- Palm half of a toy hand. It closes the mechanism and carries the thumb.
- Datum: knuckle line y = 0, centreline x = 0, parting z = 0, palm side +z.
- Back half: screw bosses at (±15.5, -7) and (0, -75), faces z = -3. Behind the knuckles its rim has a rebate 1.4 deep, starting 1 mm inside the outline.
- Arm: tube 23 x 11.5, corners 4.4, ending at y = -64. Cross hole at (0, -75), 5.1 on the palm side and 8.5 on the back. Rod 1.8 at x = 3.8.
- Knuckle pin: 2.5 diameter, 61 long, at z = -3. Fingers 11.5 wide at x = ±7.75 and ±23.25 curl up to 51°.
- Straps 6 wide, tops at z = 1.5, sit on pegs at y = -9.5. The pegs slide 18 mm rearwards and must not shed them.
- Yoke: carries the pegs, and the rod's hook at y = -15, and slides with them. Its tail ends at y = -41. Tail and hook seat have their tops at z = 1.5, but a roof 7 wide over the spring stands at z = 3.
- Return spring: top at z = 0.2, x = -4.6, seated at y = -62.
- Thumb: oval foot 15.8 x 20.2, widening to 17.8 x 22.2 over 1.6. Centre (18.5, -24, 14.5), turned -24° about x, -12° about the new y, 10° about the new z. Screws 2.3, from inside, at its (-1.5, 6.2) and (-3.5, -5).
- Thumb pull 70 N; 200,000 a year.

This half is mostly a lid that holds things down. Moulded ABS with 2 mm walls lets every holder be a rib drawn in one direction.

- **Straps:** two ribs over each stand 0.2 mm above it, so it can't climb off its peg. Their front ends are rounded to 8 mm, because the strap rises there as the finger curls.
- **Knuckle pin:** keepers between the finger notches end 0.1 mm above it.
- **Spring and tube:** one rib covers the spring's seat, and a cross rib cradles the tube.
- **Thumb:** a mound lifts the slanted seat. Its oval recess, 1.6 mm deep, stops the thumb from turning. The screw holes are slots cut straight along the mould's draw, since round holes square to the seat would need slides.
- **Joint:** three posts of 4.6 mm reach the back half's bosses. The wrist post also passes through the tube's palm side, meets its boss inside and holds the tube. A lip 1.2 mm high locates the rim.

The model, in CadQuery:

```python
"""Palm shell."""

import cadquery as cq
from math import radians, sin, tan

WALL, RIB, DRAFT, PLAY = 2, 1.2, 1.5, 0.2
HALF = 8  # depth of the shell at wrist and knuckles
LIP_W, LIP_H = 0.9, 1.2
SCREW_L = 8
PILOT_D = 1.8
CLEAR_D = 2.6
POST_D = 4.6
BOSS_FACE = -3
SHAFT_W, SHAFT_H, SHAFT_R = 23, 11.5, 4.4
SHAFT_TO = 360
END_PLAY = 0.4
ROD_D, ROD_X = 1.8, 3.8
SHAFT_SQUEEZE = 0.1  # the shells close so much on the tube
SLOT_TRAVEL = 18
KNUCKLE_Y, PALM_W, PALM_L, PALM_EDGE = 424, 63, 51, 5
PALM = [(PALM_W / 2, 0, 0), (PALM_W / 2, -32, 45), (15, -PALM_L, 6)]
PALM_FACE = [(1, HALF), (-18, HALF + 0.3), (-41, 11.5), (-PALM_L - 1, 11.5)]
WRIST_W, WRIST_END, WRIST_EDGE = 28, -84.5, 4
WRIST_BANDS, STUD_ROWS, STUD_PITCH = [(-62.5, 3.5), (-75.5, 2), (-82, 4.5)], (-66.5, -71.8), 4.5
KNUCKLE_SCREWS, WRIST_SCREW = [(-15.5, -7), (15.5, -7)], (0, -75)
HAND_SCREWS = [*KNUCKLE_SCREWS, WRIST_SCREW]
PALM_OUTLINE = PALM + [(-x, y, r) for x, y, r in reversed(PALM)]
WRIST_OUTLINE = [(x * WRIST_W / 2, y, 0) for x, y in ((-1, WRIST_END), (1, WRIST_END), (1, 10 - PALM_L), (-1, 10 - PALM_L))]
THUMB = (cq.Location((18.5, -24, 14.5)) * cq.Location((0, 0, 0), (1, 0, 0), -24)
         * cq.Location((0, 0, 0), (0, 1, 0), -12) * cq.Location((0, 0, 0), (0, 0, 1), 10))
MOUND_BASE, MOUND_FOOT, MOUND_TOP = cq.Location((18, -27, 3), (0, 0, 1), -4), (15.5, 23.5), (10.7, 13.8)
SEAT_FLOOR, SEAT_MOUTH, SEAT_DEPTH = (7.9, 10.1), (8.9, 11.1), 1.6
THUMB_SCREWS = [(-1.5, 6.2), (-3.5, -5)]
FINGER_W = 11.5
FINGER_PITCH = 15.5
FINGERS = "Little", "Ring", "Middle", "Index"
FINGER_X = {name: (k - 1.5) * FINGER_PITCH for k, name in enumerate(FINGERS)}
PIVOT_Z = -3
PIN_D = 2.5
PIN_L = 61
PIN_SEAT = 4.4
SADDLE_R = 8
ROOM_W = 6.5
STRAP_W = 6
STRAP_Z = 1.5
PEG_Y = -9.5
YOKE_Y = -10
TAIL_END = -41
SPRING_X, SPRING_Z, SPRING_ROOM = -4.6, -2.8, 6.6
SPRING_ROOF = SPRING_Z + SPRING_ROOM / 2


def outline(path, corners, inset=0):
    """A closed wire through rows of x, y and corner radius, drawn in by inset; the first corner is sharp."""
    points = [cq.Vector(x, y, 0) for x, y, _ in corners]
    for k, (point, (_, _, radius)) in enumerate(zip(points, corners)):
        back = (points[k - 1] - point).normalized()
        ahead = (points[(k + 1) % len(points)] - point).normalized()
        inward, half = (back + ahead).normalized(), back.getAngle(ahead) / 2
        corner = point + inward * (inset / sin(half))
        if radius:
            r = radius - inset
            start, end = corner + back * (r / tan(half)), corner + ahead * (r / tan(half))
            middle = corner + inward * (r / sin(half) - r)
            path = path.lineTo(start.x, start.y).threePointArc((middle.x, middle.y), (end.x, end.y))
        elif k:
            path = path.lineTo(corner.x, corner.y)
        else:
            path = path.moveTo(corner.x, corner.y)
    return path.close()


def oval(place, radii):
    """An elliptic wire at a location."""
    return cq.Workplane().ellipse(*radii).val().moved(place)


def loft(wires, ruled=False):
    return cq.Workplane(obj=cq.Solid.makeLoft(wires, ruled))


def block(x, y, z):
    """A box between three pairs of limits."""
    return cq.Workplane(origin=(x[0], y[0], z[0])).box(x[1] - x[0], y[1] - y[0], z[1] - z[0], centered=False)


def rib(x, y, z):
    """A drafted rib between two pairs of limits, from its crest z[0] to its root z[1]."""
    width, length, height = x[1] - x[0], y[1] - y[0], z[1] - z[0]
    spread = 2 * abs(height) * tan(radians(0.6))
    return (
        cq.Workplane(origin=(sum(x) / 2, sum(y) / 2, z[0]))
        .rect(width, length)
        .workplane(offset=height)
        .rect(width + spread, length + spread)
        .loft(ruled=True)
    )


def socket(start, end):
    """The room of the shaft in a pair of shells, whose end wall and cradle clamp it."""
    length, middle = end - start + 2 * END_PLAY, (0, (start + end) / 2, 0)
    ends = (
        cq.Workplane(origin=middle)
        .rect(2 * SHAFT_W, length)
        .extrude(SHAFT_H, taper=0.6)
        .mirror("XY", union=True)
    )
    return (
        cq.Workplane(origin=middle)
        .box(SHAFT_W, length, SHAFT_H - SHAFT_SQUEEZE)
        .edges("|Y")
        .fillet(SHAFT_R)
        .intersect(ends)
    )


def girdle(width, edge, y, length, ends, middle):
    """A length of wrist, drawn in by one amount at its ends and by another between them."""
    half, slope = length / 2, abs(ends - middle)
    sections = []
    for step, inset in ((-half, ends), (slope - half, middle), (half - slope, middle), (half, ends)):
        x, z = width / 2 - inset, HALF - inset
        top = x - z * tan(radians(DRAFT))
        corners = [(-x, 0, 0), (x, 0, 0), (top, z, edge - inset), (-top, z, edge - inset)]
        sections.append(outline(cq.Workplane("XZ", origin=(0, y + step, 0)), corners).val())
    return loft(sections, ruled=True)


def pilot():
    """The tapered hole in which a screw cuts its thread."""
    return cq.Workplane(obj=cq.Solid.makeCone(PILOT_D / 2 + 0.04, PILOT_D / 2 - 0.04, SCREW_L - 0.5))


def post():
    """Screw post of this half."""
    height = HALF - WALL / 2 - BOSS_FACE
    cone = cq.Solid.makeCone(POST_D / 2, POST_D / 2 + height * tan(radians(0.6)), height)
    return cq.Workplane(obj=cone).cut(pilot()).translate((0, 0, BOSS_FACE))


def hand_plan(inset):
    """The plan of the hand, as deep as the lip."""
    palm = outline(cq.Workplane(), PALM_OUTLINE, inset).extrude(-LIP_H)
    return palm.union(outline(cq.Workplane(), WRIST_OUTLINE, inset).extrude(-LIP_H))


def hand_rim(outer, inner, short=0):
    """Lip along the rim, which ends behind the knuckles."""
    knuckles = block((-PALM_W, PALM_W), (-PIN_SEAT - 1 - short, PALM_W), (-LIP_H, 0))
    return hand_plan(outer).cut(hand_plan(inner)).cut(knuckles)


def wrist_form(inset):
    return (
        outline(cq.Workplane(), WRIST_OUTLINE, inset)
        .extrude(HALF - inset, taper=DRAFT)
        .faces(">Z")
        .edges("|Y")
        .fillet(WRIST_EDGE - inset)
    )


def mound_form(inset):
    top = THUMB * cq.Location((0, 0, -inset if inset else SEAT_DEPTH))
    mound = loft([oval(MOUND_BASE, [r - inset for r in MOUND_FOOT]),
                  oval(top, [r - 0.8 * inset for r in MOUND_TOP])])
    return mound if inset else mound.edges(">Z").fillet(1.4)


def hand_form(inset):
    """The outside of a hand shell, drawn in by inset."""
    face = [(y, z - inset) for y, z in PALM_FACE]
    height = 3 * HALF
    sides = loft([outline(cq.Workplane(), PALM_OUTLINE, inset).val(),
                  outline(cq.Workplane(origin=(0, 0, height)), PALM_OUTLINE,
                          inset + height * tan(radians(DRAFT))).val()], ruled=True)
    profile = (
        cq.Workplane("YZ")
        .moveTo(*face[0])
        .spline(face[1:], tangents=[(-1, 0), (-1, 0)], includeCurrent=True)
        .lineTo(face[-1][0], -1)
        .lineTo(face[0][0], -1)
        .close()
        .extrude(PALM_W, both=True)
    )
    form = sides.intersect(profile)
    form = form.edges().filter(lambda e: e.BoundingBox().zmin > 1 and e.Center().y < -5).fillet(PALM_EDGE - inset)
    if not inset:
        form = form.edges().filter(lambda e: e.Center().z > 1 and e.Center().y > -1).fillet(1.2)
    return form.union(wrist_form(inset)).union(mound_form(inset).intersect(sides))


def hand_openings():
    """Shaft socket and rod passage, and the four notches for the fingers."""
    end, w = SHAFT_TO - KNUCKLE_Y, FINGER_W / 2 + PLAY
    rooms = [socket(WRIST_END - 1, end), block((ROD_X - ROD_D / 2 - PLAY, ROD_X + ROD_D / 2 + PLAY), (end - 1, end + 2 * WALL), (-LIP_H, LIP_H))]
    return rooms + [rib((x - half, x + half), (-WALL - 1, PIN_D), (crest, -2 * LIP_H))
                    for x in FINGER_X.values() for half, crest in ((w, HALF / 2), (ROOM_W / 2, HALF - WALL - PLAY))]


def thin(x):
    return x - RIB / 2, x + RIB / 2


def hand_ribs():
    """Width, length and crest of each rib in a hand shell."""
    end = SHAFT_TO - KNUCKLE_Y
    wall, pocket = ((-WRIST_W, WRIST_W), (end - WALL, end + WALL), 0), (end + 1, TAIL_END - SLOT_TRAVEL - 2 * PLAY)
    return [wall, (thin(SPRING_X), pocket, SPRING_ROOF),  # cradle the shaft, and cover the spring's seat
            *[(thin(k * FINGER_PITCH), (-PIN_SEAT - 1, 0), 0) for k in (-1, 0, 1)],  # stiffen the knuckle pin's keepers
            *[(thin(x), (TAIL_END - HALF, y), STRAP_Z + PLAY)  # keep yoke and hook down
              for x, y in ((0, YOKE_Y), (FINGER_X["Ring"] - STRAP_W / 4, PEG_Y - SLOT_TRAVEL - 1))]]


def strap_guides():
    """Two ribs keep each strap on its peg; it slides over their round noses as its finger rises."""
    guides = cq.Workplane()
    for x in [x + way * STRAP_W / 4 for x in FINGER_X.values() for way in (-1, 1)]:
        guides = guides.union(rib(thin(x), (PEG_Y - SLOT_TRAVEL + 1, 1 - PIN_SEAT), (STRAP_Z + PLAY, 3 * HALF)))
    y, z = YOKE_Y + 1.5, STRAP_Z + PLAY
    noses = (
        cq.Workplane("YZ")
        .moveTo(y - PALM_L, z)
        .lineTo(y, z)
        .threePointArc((y + SADDLE_R, z + SADDLE_R), (y, z + 2 * SADDLE_R))
        .lineTo(y, z + PALM_L)
        .lineTo(y - PALM_L, z + PALM_L)
        .close()
        .extrude(PALM_W, both=True)
    )
    return guides.intersect(noses)


def hand_shell():
    """The hollow hand with its bands, studs and ribs."""
    shell = hand_form(0)
    for y, length in WRIST_BANDS:
        shell = shell.union(girdle(WRIST_W, WRIST_EDGE, y, length, 0.1, -0.4))
    studs = (
        cq.Workplane(origin=(0, 0, HALF - 0.5))
        .pushPoints([(k * STUD_PITCH, y) for y in STUD_ROWS for k in range(-2, 3)])
        .sphere(1.1)
    )
    shell = shell.union(studs).cut(hand_form(WALL))
    ribs = strap_guides()
    for x, y, crest in hand_ribs():
        ribs = ribs.union(rib(x, y, (crest, 3 * HALF)))
    return shell.union(ribs.intersect(hand_form(WALL / 2)))


def thumb_foot():
    """The oval cone that keys the thumb in its seat."""
    return loft([oval(THUMB * cq.Location((0, 0, height)), radii)
                 for height, radii in ((0, SEAT_FLOOR), (SEAT_DEPTH, SEAT_MOUTH))])


def thumb_slots():
    """The thumb screws' way through the slanted seat."""
    places = [(THUMB * cq.Location((x, y, -WALL / 2))).toTuple()[0] for x, y in THUMB_SCREWS]
    return [cq.Workplane(origin=place).slot2D(CLEAR_D + 1.1, CLEAR_D, 115).extrude(3, both=True) for place in places]


shell = hand_shell().union(hand_rim(WALL - LIP_W, WALL, PLAY))
shell = shell.union(block((-PIN_L / 2, PIN_L / 2), (-PIN_D / 2, PIN_D / 2), (PIVOT_Z + (PIN_D + PLAY) / 2, 0)))  # keepers of the knuckle pin
for opening in [*hand_openings(), thumb_foot(), *thumb_slots()]:
    shell = shell.cut(opening)
for x, y in HAND_SCREWS:
    shell = shell.union(post().translate((x, y, 0)))

result = shell
```
